- Brings an ROV's tether through the pod's rear wall and takes its pull.
- Datum: the wall's wet face.
- Wall: 8 mm thick, 8.2 mm hole. Around it a seat, 11.8 mm across and 1.15 mm deep, for an 8 × 1.5 mm O-ring.
- Inside: an M8 × 1 nut, 4 mm thick.
- Neighbouring fittings leave 9.9 mm free to each side of its axis. Aft there is 80 mm.
- Tether: 5 mm jacket, aramid strength fibre, and four cores or pairs of 1.2 mm each, which go on into the pod.
- Pull: 100 N aft.
- If the jacket is cut, no water may pass along the tether into the pod.
- 2.5 bar, fresh and sea water.
- 30 a year.

A clamped rubber sleeve would seal the jacket but let water run inside it. So the gland is a cup for resin: the jacket ends in it, the fibre is fanned out, and the cores are potted apart.

The cup is 9 mm across and 22 mm deep. That takes 12 mm of jacket and leaves 10 mm for fibre and bare cores. At 100 N the bond to the cup's wall carries only 100 / (π × 9 × 22) = 0.16 MPa.

It is turned from 14 mm hexagon bar, so the flats for the spanner are already there, and its corners reach 8.1 mm, inside the free room. The cup's wall is 2.5 mm at the flats. The M8 × 1 shank is 14 mm long, enough for wall and nut. Its 4.5 mm bore passes the cores and leaves about 20 mm² under the thread, or 5 MPa at full pull.

The model, in OpenSCAD:

```openscad
// Tether gland.

$fn = 96;

PORT_D = 8;  // M8 x 1
PORT_HEX = 14;
TETHER_STEM = [14, 4.5];  // shank and bore of the tether gland
TETHER_GLAND = [24, 9, 22];  // head, potting cup and its depth

head = TETHER_GLAND[0];
cup = TETHER_GLAND[1];
depth = TETHER_GLAND[2];
shank = TETHER_STEM[0];
bore = TETHER_STEM[1];
chamfer = 0.6;
eps = 0.01;

module hexagon(across_flats) {
    circle(d = across_flats / cos(30), $fn = 6);
}

difference() {
    union() {
        linear_extrude(head) hexagon(PORT_HEX);
        rotate_extrude()
            polygon([
                [0, eps],
                [0, -shank],
                [PORT_D / 2 - chamfer, -shank],
                [PORT_D / 2, -shank + chamfer],
                [PORT_D / 2, eps]
            ]);
    }
    translate([0, 0, -shank - eps])
        cylinder(d = bore, h = shank + head + 2 * eps);
    translate([0, 0, head - depth])
        cylinder(d = cup, h = depth + eps);
}
```
